Beside the tank opening, a drone's two frame plates narrow to a waist. A rail on each side must stiffen it and lead cables from tail to nose.
- Datum: middle of the rail, y lengthways, z up.
- The plates lie 40 mm apart, above and below. The tank opening begins 17.5 mm inboard of the rail's axis.
- Round spacers, 8 mm outside, stand upright through it on the axis at y = ±87 and ±103, for leg bolts. Hexagon standoffs, 7 mm across flats, stand at y = ±135.
- M4 rivet nuts enter from below at y = −60 and 0, in 6 mm holes.
- Cables up to 4.4 mm thick pass on both sides of the spacers. At both ends they turn inboard round the rail's inner wall, where a rubber edge trim for 1.5 mm sheet, 36 mm long, is glued on.
- Worst bending: 125 N m per rail, in the vertical plane.
- Wet with rinse water and farm chemicals.
- 600 a year.

A hollow section does both jobs: it is stiff, and the cables run inside it. Standard box in 6063-T6, 30 × 40 mm with 1.5 mm walls, fills the gap between the plates. It only has to be sawn to 290 mm, drilled and anodised.

I check it without any help from the plates. Less the 8.2 mm holes in its top and bottom walls, the section modulus is about 1,850 mm³, so 125 N m gives 68 MPa. That is well below the alloy's yield.

The spacers and standoffs pass through 8.2 mm holes in both walls and bear on the plates themselves, so tightening a bolt does not crush the box. Inside, 27 mm of width leaves 9.5 mm on each side of a round spacer, room for two 4.4 mm cables abreast. The rivet-nut holes go through the lower wall only. The 1.5 mm inner wall takes the edge trims, which keep its sawn ends from chafing the cables.

CAD program (CadQuery, mm):

```python
"""Side rail. The harness runs through it; spacers and standoffs stand in it, so that no screw crushes it"""

import cadquery as cq

BOTH = (-1, 1)
FRAME_GAP = 40
RAIL_X, RAIL_W, RAIL_WALL, RAIL_HALF, RAIL_POST_Y = 143, 30, 1.5, 145, 135
SPACER_HOLE = 8.2
RIVET_NUT_HOLE = 6
RETAINER_PITCH = 60
TANK_RETAINER_Y = -30
LEG_Y = 95
LEG_BOLT_Y = 8
LEG_BOLTS = [(s * RAIL_X, t * LEG_Y + u * LEG_BOLT_Y) for s in BOTH for t in BOTH for u in BOTH]
RAIL_POSTS = [(s * RAIL_X, t * RAIL_POST_Y) for s in BOTH for t in BOTH]
TANK_THUMBS = [(s * RAIL_X, TANK_RETAINER_Y + t * RETAINER_PITCH / 2) for s in BOTH for t in BOTH]

rail = (
    cq.Workplane("XZ")
    .rect(RAIL_W, FRAME_GAP)
    .rect(RAIL_W - 2 * RAIL_WALL, FRAME_GAP - 2 * RAIL_WALL)
    .extrude(RAIL_HALF, both=True)
    .copyWorkplane(cq.Workplane("XY", origin=(0, 0, FRAME_GAP / 2)))
    .pushPoints([(0, y) for x, y in LEG_BOLTS + RAIL_POSTS if x > 0])
    .hole(SPACER_HOLE)
    .copyWorkplane(cq.Workplane("XY"))
    .pushPoints([(0, y) for x, y in TANK_THUMBS if x > 0])
    .hole(RIVET_NUT_HOLE, FRAME_GAP)
)

result = rail
```
